A 1 g video board has to be fixed to the floor of a shallow ABS tray under a toy quadcopter, with no room for screws or clips.

Datum: the board's centre, on the tray floor. The board is 15 x 21 mm with a flat underside. It stands 1.8 mm high with its plug, and the roof is 2.45 above the floor. Cooling slots in the floor begin 6.6 mm to either side of the centre and 5.0 mm in front and behind, and they must stay open, because the board gives off 0.74 W. It must hold in 1 m drops and damp the motors' buzz. 200,000 a year.

Double-sided foam tape fixes the board without taking any of its edge, and the foam damps vibration that a hard glue line would pass on.

Height decides the thickness. The board and plug leave 0.65 under the roof; 0.5 of tape uses most of it and keeps 0.15 free.

The slots decide the outline. A piece 12 x 8 stops 0.6 short of the side slots and 1.0 short of the end ones, so air still reaches the rest of the board's underside. That leaves about 95 mm² of adhesive for a 1 g board.

It is die cut, with corners of 1 mm radius that resist peeling.

The model, in OpenSCAD:

```openscad
// Foam tape.

$fn = 96;

TAPE_SIZE = [12, 8, 0.5];
TAPE_R = 1;

module rounded_rectangle(size, corner) {
    offset(r = corner)
        square([size[0] - 2 * corner, size[1] - 2 * corner], center = true);
}

linear_extrude(height = TAPE_SIZE[2])
    rounded_rectangle(TAPE_SIZE, TAPE_R);
```
